The part that carries everything in a 68 g indoor quadcopter; 50,000 a year. Millimetres from the craft's centre on the floor: x left, y aft, z up.

- Motors 8.5 x 20, replaceable, shafts down, front faces z 11.7, at (±42.4, ±42.4). Each lifts 0.3 N and sheds 3 W.
- Motor covers: seat z 25.7, screws 6.3 either side of the shaft.
- Motor plugs, 3 x 3.9 x 1.3, each on two 0.7 leads, pass to the board.
- Leg rings round the motors, z 17.6 to 23.3, with a 3 wide key facing inward and a barb that catches on a ledge at z 21.7; 0.7 N at a foot 39 outboard.
- Board: underside z 32.6, screws (±9, -4.5) and (±9, 13.5), 1.2 dowel holes (11.7, 13.5) and (-11.7, -4.5).
- Camera board 13 x 12 x 1: front y -32, centre z 40.8. Transmitter 16 x 14.5 x 0.8: y -27.2, z 37.
- Cell 25 x 36 x 8.5, from the rear: front y -12, underside z 18.6.
- Foam pad over the cell, 14 x 20 x 4: centre (0, 9.5), squeezed to 2.6.
- Cell carrier: z 24.8, screws (±10.2, -17.5), (±15.35, 11.6), 1.2 dowel holes (±15.35, 15.4).
- Cover: z 31, screws (±15.35, 11.6), 1.2 dowel holes (±15.35, 15.4); screw (0, -19.8) at z 43.
- Tail lamp: z 33.5, screw (0, 30), 1.2 dowel hole (0, 27.8).

So many seats have to hold their places to each other that I make them in one piece: injection-moulded PA6, which takes bumps and press fits without cracking.

The middle is a tub with 1 mm walls. Its floor lies at z 28 to 29, which leaves 0.9 mm over the cell for swelling. A wall under the floor stops the cell at y -12.

Each arm is a 0.9 mm plate with edge ribs that deepen toward the tub, where bending is greatest. At its end hangs a sleeve, bored 8.56 mm. Four crush ribs narrow it to 8.41 mm, so they grip the 8.5 mm motor but let it be pushed out again. Three windows let its heat escape.

A 3.2 mm slot through the flange passes the motor's plug, and a keyway below takes the leg's key. Ribs on the sleeve stop the ring at z 23.3.

Camera and transmitter slide down grooved posts with crush ribs. Vents open the floor beneath them.

The part in build123d (millimetres):

```python
"""Frame."""

import functools
import math
from build123d import *

DIAGONAL = 120
POD = DIAGONAL / 2 / math.sqrt(2)
DRAFT = 1
BORE_DRAFT = 0.6
LEAD_IN = 0.3
INSIDE_R = 0.4
FOAM_FITTED = 2.6
PILOT = 1.1
CLEAR = 1.6
CAP_CLEAR = 1.35
BOSS_D = 3.1
DOWEL_D = 1.0
DOWEL_H = 1.2
DOWEL_POST_D = 2
MOTOR_D = 8.5
MOTOR_Z = 11.7
NOSE_D = 3
WALL = 1
TUB = [(6.5, -40.6), (11, -32.5), (17, 7), (17, 23), (10.5, 34.5)]
TUB_Z, DECK_Z = 25.2, 31
FLOOR_Z = 28  # underside of the floor; it leaves the cell 0.9 to swell
FLOOR_TOP = FLOOR_Z + WALL
NOSE_TAB = (5.2, 3.3, 1.9)  # half widths at foot and top, height
NOSE_VENT, NOSE_VENT_Y = (10, 6.2), (-34.4, -26.8)  # in the floor, under camera and transmitter
FLANGE = [(-8.5, 11.2), (4, 9.3), (9.5, 2.6), (9.5, -2.6), (3.5, -9), (-8.5, -9)]
ARM_ROOT = [(-46, -2.1), (-33, 15.9)]
ARM_RIB, RIM_W = 1.5, 1.1
RIB_RISE = [(-1, -39), (1, -29)]  # side, and where that side's rib reaches the deck
RIB_START = -8.5
PLATE_Z, PLATE_TOP = 24.8, 25.7
RIM_Z, RIM_TIP_Z, RIM_TOP, RIM_BREAK = 23.4, 24, 26.1, 0.22
CLIP_AT, CLIP_L, CLIP_GAP, CLIP_H = -15, 4, 1.25, 1.2  # clip under the arm that pinches the two leads
SLEEVE_D, SLEEVE_Z = 10.1, 11
SLEEVE_BORE = MOTOR_D + 0.06
GRIP_D, GRIP_L, GRIP_W = MOTOR_D - 0.09, 8.5, 0.7  # a crush rib on each of the four staves grips the can
WINDOW_ANGLE, WINDOW_Z = 42, 12.2
KEY_SLOT_W, WIRE_WAY = 3.2, 7.25  # the way through the flange passes a motor's plug
BRIDGE_Z, CATCH_Z = 19.7, 21.7  # a bridge across the keyway; its top is the ledge for the guard's barb
EAR_Y = 6.3
BOARD_HOLES = [(x, y) for y in (-4.5, 13.5) for x in (9, -9)]
BOARD_DOWELS = [(11.7, 13.5), (-11.7, -4.5)]
POST_Y, POST_D, POST_TOP, WELL_D = -19.8, 4.9, 43, 3.3
COLUMN = (15.35, 11.6)
TRAY_BOSS = (10.2, -17.5)
TRAY_BOSS_TOP = 30.9
SIDE_DOWEL = (COLUMN[0], 15.4)  # upward for the canopy, downward for the tray
TOWER_TOP, TOWER_RIB, TOWER_TIGHT = 41, 1.2, 0.06
LENS_BOSS_Y, LENS_DOWEL_Y = 30, 27.8
FRONT_RISER, REAR_RISER = (6, -21.5), (14.5, 20)
RISER_HOLE, RISER_SHIFT = (4.6, 3.4), 0.5  # a motor's plug passes flat or endwise; the hole lies a little toward the board
EAR_D = 2.8
COLLAR_TOP = 23.3
TAIL_Y = TUB[-1][1]
LENS_Z = 40.8
CAMERA_Y, MODULE_W, MODULE_H, MODULE_T = -32, 13, 12, 1
VTX_Y, VTX_Z, VTX_W, VTX_H, VTX_T = -27.2, 37, 16, 14.5, 0.8  # it stands free in the air over a vent
BOARD_Z = 32.6
CELL_T = 8.5
CELL_W = 25
CELL_Y, CELL_Z = -12, 18.6
TRAY_IN = CELL_W / 2 + 0.5
STOP_W, STOP_Z, STOP_GUSSET = 16, 23.5, 4  # the wall under the frame's floor that the cell stops on
PAD_W = 14
PAD_L = 20
PAD_Y = 9.5
PAD_SEAT = CELL_Z + CELL_T + FOAM_FITTED
TAIL_TOP = [(25.3, 34.6), (34.7, 34.6), (41, 33.1), (48.8, 32.5)]
TAIL_WALL = 1.1
TAIL_RIB_X, TAIL_RIB = 3.6, 1.1  # a side-view LED on the board's rear edge shines into each rib
ROTORS = {"front left": (1, -1, -1), "front right": (-1, -1, 1), "rear left": (1, 1, 1), "rear right": (-1, 1, -1)}


def tan(degrees):
    return math.tan(math.radians(degrees))


def both_sides(half):
    """A whole outline from its left half."""
    return [*half, *((-x, y) for x, y in reversed(half))]


def pair(x, y):
    return [(x, y), (-x, y)]


def inset(points, by):
    """The polygon with each side moved inward."""
    turn = math.copysign(1, sum(a[0] * b[1] - a[1] * b[0] for a, b in zip(points, points[1:] + points[:1])))
    moved = []
    for before, corner, after in zip(points[-1:] + points[:-1], points, points[1:] + points[:1]):
        u, v = (Vector(corner) - Vector(before)).normalized(), (Vector(after) - Vector(corner)).normalized()
        shift = Vector(-u.Y - v.Y, u.X + v.X) * (turn * by / (1 + u.dot(v)))
        moved.append((corner[0] + shift.X, corner[1] + shift.Y))
    return moved


def outline(points, plane=Plane.XY, radius=0):
    with BuildSketch(plane) as sketch:
        Polygon(*points, align=None)
        if radius:
            fillet(sketch.vertices(), radius)
    return sketch.sketch


def drafted(points, start, end, draft=DRAFT, plane=Plane.XY):
    """A polygon extruded from start to end along the plane's normal; it narrows by the draft, or widens if that is negative."""
    with BuildPart() as prism:
        loft([outline(points, plane.offset(start)), outline(inset(points, abs(end - start) * tan(draft)), plane.offset(end))], ruled=True)
    return prism.part


def pocket(points, mouth, floor):
    """The room of a drafted pocket, with rounded corners and a rounded floor."""
    with BuildPart() as room:
        add(drafted(points, floor, mouth, -DRAFT))
        fillet([e for e in room.edges() if abs(e.center().Z - mouth) > INSIDE_R], INSIDE_R)
    return room.part


def oblong(x0, x1, y0, y1):
    return [(x0, y0), (x1, y0), (x1, y1), (x0, y1)]


def pin(d, start, end, draft=BORE_DRAFT):
    """A round boss or core pin on the z axis, d across at start, narrowing toward end."""
    tip = d / 2 - abs(end - start) * tan(draft)
    return turned([(0, start), (d / 2, start), (tip, end), (0, end)])


def turned(profile):
    with BuildPart() as solid:
        revolve(outline(profile, Plane.XZ), Axis.Z)
    return solid.part


def pilot_hole(d, start, end):
    """A cored hole with a lead-in at its mouth."""
    way = math.copysign(1, end - start)
    return turned([(0, start), (d / 2 + LEAD_IN / 2, start), (d / 2, start + way * LEAD_IN), (d / 2, end), (0, end)])


def dowel(z):
    """A locating pin that stands on z, with a lead-in."""
    r, top = DOWEL_D / 2, z + DOWEL_H
    return turned([(0, z), (r, z), (r, top - LEAD_IN), (r - 0.2, top), (0, top)])


def across(profile, half, plane=Plane.YZ):
    """A side view extruded to both sides."""
    with BuildPart() as slab:
        extrude(outline(profile, plane), half, both=True)
    return slab.part


def pod_place(name, z=0):
    """On that rotor's axis, with x pointing outward along the arm."""
    sx, sy, _ = ROTORS[name]
    return Location((sx * POD, sy * POD, z), (0, 0, math.degrees(math.atan2(sy, sx))))


def on_all_arms(shape):
    """A feature of the rear left arm, mirrored to all four."""
    rear = [moved := pod_place("rear left") * shape, moved.mirror(Plane.YZ)]
    return [*rear, *(s.mirror(Plane.XZ) for s in rear)]


@functools.cache
def sleeve_room():
    """The motor's seat with its three windows, the slot over the guard's ledge, and the way for the leads and their plug."""
    top = PLATE_TOP + 0.3
    mouth = SLEEVE_BORE / 2 + (PLATE_TOP - MOTOR_Z) * tan(BORE_DRAFT)
    way = oblong(-WIRE_WAY, -MOTOR_D / 4, -KEY_SLOT_W / 2, KEY_SLOT_W / 2)
    slot = drafted(way, CATCH_Z, top, -0.5)
    wire_way = slot.split(Plane.XY.offset(PLATE_Z))
    with BuildPart() as room:
        with Locations(*(Rot(0, 0, angle) for angle in (0, 180, -90))):
            add(drafted(both_sides([(y * tan(WINDOW_ANGLE / 2), y) for y in (MOTOR_D / 4, SLEEVE_D)]), WINDOW_Z, top, -BORE_DRAFT))
        add(slot)
        add(pin(SLEEVE_D + 0.04, top, SLEEVE_Z), mode=Mode.INTERSECT)
        add(turned([(0, SLEEVE_Z), (NOSE_D / 2 + 0.2, SLEEVE_Z), (NOSE_D / 2 + 0.2, MOTOR_Z), (SLEEVE_BORE / 2, MOTOR_Z),
                    (mouth, PLATE_TOP - 2 * LEAD_IN), (mouth + LEAD_IN / 2, PLATE_TOP), (mouth + LEAD_IN / 2, top), (0, top)]))
        add([wire_way, drafted(way, PLATE_TOP - LEAD_IN, top, -30)])
        with PolarLocations(0, 4, 45):
            add(across([(GRIP_D / 2, MOTOR_Z), (GRIP_D / 2, MOTOR_Z + GRIP_L), (mouth, MOTOR_Z + GRIP_L + 1.2), (mouth, MOTOR_Z)], GRIP_W / 2, Plane.XZ), mode=Mode.SUBTRACT)
    return room.part


def clip_jaw():
    """One side of the clip under an arm, with a lead-in for the leads."""
    with BuildPart() as jaw:
        add(drafted(oblong(CLIP_AT - CLIP_L / 2, CLIP_AT + CLIP_L / 2, CLIP_GAP / 2, CLIP_GAP / 2 + 0.9), PLATE_Z, PLATE_Z - CLIP_H))
        chamfer(jaw.edges().group_by(Axis.Z)[0].sort_by(Axis.Y)[0], LEAD_IN)
    return jaw.part


def make_arm():
    plan = [*FLANGE, *ARM_ROOT]
    rib, rim = inset(plan, ARM_RIB), inset(plan, RIM_W)
    channel = [rib[0], *rim[1:5], (-EAR_D, rim[4][1]), *rib[5:]]
    far = ARM_ROOT[0][0] - 2
    with BuildPart() as arm:
        add(drafted(plan, PLATE_TOP, DECK_Z))
        add(drafted(plan, PLATE_TOP, RIM_Z))
        add(pocket(channel, DECK_Z, PLATE_TOP), mode=Mode.SUBTRACT)
        add(pocket(channel, RIM_Z, PLATE_Z), mode=Mode.SUBTRACT)
        # the edge ribs rise to the deck above the plate, and run out into the plate below it
        for side, root in RIB_RISE:
            above = [(root, DECK_Z), (RIB_START, RIM_TOP), (12, RIM_TOP), (12, DECK_Z + 1), (root, DECK_Z + 1)]
            below = [(far, PLATE_Z), (root, PLATE_Z), (RIB_START, RIM_Z), (12, RIM_TIP_Z + 0.1), (12, RIM_Z - 1), (far, RIM_Z - 1)]
            for profile in (above, below):
                extrude(outline(profile, Plane.XZ), 20, dir=(0, side, 0), mode=Mode.SUBTRACT)
        for (x0, y0), (x1, y1) in zip(FLANGE, FLANGE[1:]):  # the rim's edge is broken
            along = Vector(x1 - x0, y1 - y0).normalized()
            with BuildSketch(Plane((x0, y0, RIM_TOP), x_dir=along.cross(Vector(0, 0, 1)), z_dir=along)):
                Rectangle(2 * RIM_BREAK, 2 * RIM_BREAK, rotation=45)
            extrude(amount=math.dist((x0, y0), (x1, y1)), mode=Mode.SUBTRACT)
        # sleeve, and four ribs that the guard's collar stops on
        add(pin(SLEEVE_D, PLATE_TOP, SLEEVE_Z))
        fillet(arm.edges().group_by(Axis.Z)[0], 0.8)
        with PolarLocations(0, 4, 45):
            add(drafted(oblong(MOTOR_D / 2, 7.6, -0.4, 0.4), PLATE_Z, COLLAR_TOP))
        add(sleeve_room(), mode=Mode.SUBTRACT)
        add(drafted(oblong(-SLEEVE_D, 0.5 - MOTOR_D / 2, -KEY_SLOT_W / 2, KEY_SLOT_W / 2), BRIDGE_Z, SLEEVE_Z, -BORE_DRAFT), mode=Mode.SUBTRACT)  # keyway
        with Locations((0, EAR_Y), (0, -EAR_Y)):
            add(pin(CAP_CLEAR, PLATE_TOP, PLATE_Z, 0), mode=Mode.SUBTRACT)
        add([jaw := clip_jaw(), jaw.mirror(Plane.XZ)])
    return arm.part


def pad_plan(margin):
    return inset(oblong(-PAD_W / 2, PAD_W / 2, PAD_Y - PAD_L / 2, PAD_Y + PAD_L / 2), -margin)


@functools.cache
def battery_room():
    """The hollow under the tub's floor, open to the rear, and the seat of the foam pad."""
    with BuildPart() as room:
        add(pocket(inset(both_sides(TUB), WALL + 0.05), RIM_Z, FLOOR_Z))
        add(pocket(oblong(-TRAY_IN - 0.15, TRAY_IN + 0.15, 0, TAIL_Y + 3), RIM_Z, FLOOR_Z))
        add(pocket(pad_plan(0.2), RIM_Z, PAD_SEAT))
    return room.part


@functools.cache
def frame_bores():
    """What is cored from below: the well of the canopy's screw, the holes for the tray's screws, and the openings for the motor leads."""
    (front_x, front_y), (rear_x, rear_y) = FRONT_RISER, REAR_RISER
    wide, long = RISER_HOLE
    hole = oblong(-wide / 2, wide / 2, -long / 2, long / 2)
    with BuildPart() as bores:
        with Locations(*pair(front_x, front_y + RISER_SHIFT), *(Location((x, y), 90) for x, y in pair(rear_x - RISER_SHIFT, rear_y))):
            add(drafted(hole, FLOOR_Z, FLOOR_TOP + INSIDE_R))
            add(drafted(hole, FLOOR_Z + 0.4, FLOOR_Z - INSIDE_R, -22))  # lead-in
        with Locations((0, POST_Y)):
            add(pin(WELL_D, PLATE_Z, POST_TOP - WALL))
            add(pin(CLEAR, POST_TOP - WALL, POST_TOP, 0))
        with Locations(*pair(*TRAY_BOSS)):
            add(pilot_hole(PILOT, PLATE_Z, TRAY_BOSS_TOP - 0.8))
        with Locations(*pair(*COLUMN)):
            add(pin(CLEAR + 0.1, PLATE_Z, DECK_Z))
    return bores.part


def module_tower(wide, front, thick, low):
    """The left one of two grooved posts that a module's board slides down. A pair of crush ribs in the groove grips it."""
    x, back = wide / 2, front + thick
    groove = oblong(x - 2, x + 0.15, front - 0.12, back + 0.12)
    with BuildPart() as tower:
        add(drafted(oblong(x - 1, x + 1.2, front - TOWER_RIB, back + TOWER_RIB), FLOOR_TOP, TOWER_TOP, BORE_DRAFT))
        add(drafted(groove, low, TOWER_TOP, -BORE_DRAFT), mode=Mode.SUBTRACT)
        add(drafted(groove, TOWER_TOP - 0.8, TOWER_TOP, -24), mode=Mode.SUBTRACT)
        with Locations((x - 0.5, 0)):
            for face, way in ((front, -1), (back, 1)):
                crest, root = face - way * TOWER_TIGHT / 2, face + way * 0.3
                add(across([(crest, low), (crest, TOWER_TOP - 2), (root, TOWER_TOP - 1), (root, low)], 0.25))
    return tower.part


def battery_stop():
    y = CELL_Y - WALL
    with BuildPart() as gusset:
        add(across([(y + 0.2, FLOOR_Z), (y + 0.2, STOP_Z), (y - 0.3, STOP_Z), (y - STOP_GUSSET, FLOOR_Z)], WALL))
        add(drafted(oblong(-0.4, 0.4, y - 2 * STOP_GUSSET, CELL_Y), FLOOR_Z, STOP_Z, BORE_DRAFT), mode=Mode.INTERSECT)
    with BuildPart() as stop:
        add(drafted(oblong(-STOP_W / 2, STOP_W / 2, y, CELL_Y), FLOOR_Z, STOP_Z, BORE_DRAFT))
        with GridLocations(STOP_W / 4, 0, 4, 1):
            add(gusset.part)
    return stop.part


@functools.cache
def make_frame():
    tub = both_sides(TUB)
    nose, (foot, top, high) = TUB[0][1], NOSE_TAB
    with BuildPart() as frame:
        add(drafted(tub, PLATE_TOP, DECK_Z))
        add(drafted(tub, PLATE_TOP, TUB_Z))
        add(on_all_arms(make_arm()))
        add(pocket(inset(tub, WALL + 0.1), DECK_Z + 1, FLOOR_TOP), mode=Mode.SUBTRACT)
        add(drafted(pad_plan(0.2 + WALL), FLOOR_TOP, PAD_SEAT + WALL))
        add(battery_room(), mode=Mode.SUBTRACT)
        add(battery_stop())
        # the tab that fills the notch in the canopy's nose
        extrude(outline(both_sides([(foot, DECK_Z), (top, DECK_Z + high)]), Plane.XZ.offset(-nose - 0.1)), WALL - 0.1, dir=(0, 1, 0))
        # bosses and dowels of the flight board
        with Locations(*BOARD_HOLES):
            add(pin(BOSS_D, FLOOR_TOP, BOARD_Z))
            add(pilot_hole(PILOT, BOARD_Z, FLOOR_TOP - 0.2), mode=Mode.SUBTRACT)
        with Locations(*BOARD_DOWELS):
            add(pin(1.7, FLOOR_TOP, BOARD_Z))
            add(dowel(BOARD_Z))
        for (x, y), (hole_x, _) in zip(BOARD_DOWELS, (BOARD_HOLES[2], BOARD_HOLES[1])):
            add(drafted(oblong(*sorted((x, (x + hole_x) / 2 - math.copysign(0.3, x))), y - 0.5, y + 0.5), FLOOR_TOP, BOARD_Z - 0.5, BORE_DRAFT))
        # the tail lens's boss and dowel, and the lug that stands between its ribs
        lens_seat, lug = TAIL_TOP[0][1] - TAIL_WALL, TAIL_RIB_X - TAIL_RIB / 2 - 0.05
        with Locations((0, LENS_DOWEL_Y)):
            add(pin(DOWEL_POST_D, FLOOR_TOP, lens_seat))
            add(dowel(lens_seat))
        with Locations((0, LENS_BOSS_Y)):
            add(pin(BOSS_D, FLOOR_TOP, lens_seat))
            add(pilot_hole(PILOT, lens_seat, FLOOR_TOP + 0.5), mode=Mode.SUBTRACT)
        extrude(outline(both_sides([(lug, DECK_Z), (lug, DECK_Z + 0.6), (lug - 0.4, DECK_Z + DOWEL_H)]), Plane.XZ.offset(0.15 - TAIL_Y)), WALL - 0.15, dir=(0, -1, 0))
        # the towers of camera and transmitter, and the vents under them
        for tower in (module_tower(MODULE_W, CAMERA_Y, MODULE_T, LENS_Z - MODULE_H / 2), module_tower(VTX_W, VTX_Y, VTX_T, VTX_Z - VTX_H / 2)):
            add([tower, tower.mirror(Plane.YZ)])
        with BuildSketch(Plane.XY.offset(FLOOR_Z)):
            with Locations(*((0, y) for y in NOSE_VENT_Y)):
                RectangleRounded(*NOSE_VENT, 1.5)
        extrude(amount=WALL, taper=-DRAFT, mode=Mode.SUBTRACT)
        # the canopy's post, and the columns, bosses and dowels of canopy and tray
        with Locations((0, POST_Y)):
            add(pin(POST_D, FLOOR_TOP, POST_TOP))
        with Locations(*pair(*COLUMN)):
            add(pin(BOSS_D, FLOOR_TOP, DECK_Z))
            add(pin(BOSS_D, FLOOR_Z, PLATE_Z))
        with Locations(*pair(*TRAY_BOSS)):
            add(pin(BOSS_D, FLOOR_TOP, TRAY_BOSS_TOP))
            add(pin(BOSS_D, FLOOR_Z, PLATE_Z))
        with Locations(*pair(*SIDE_DOWEL)):
            add([pin(DOWEL_POST_D, FLOOR_TOP, DECK_Z), dowel(DECK_Z)])
            add([pin(DOWEL_POST_D, FLOOR_Z, PLATE_Z), pin(DOWEL_D, PLATE_Z, PLATE_Z - WALL, 5)])
        add(frame_bores(), mode=Mode.SUBTRACT)
    return frame.part


result = make_frame()
```
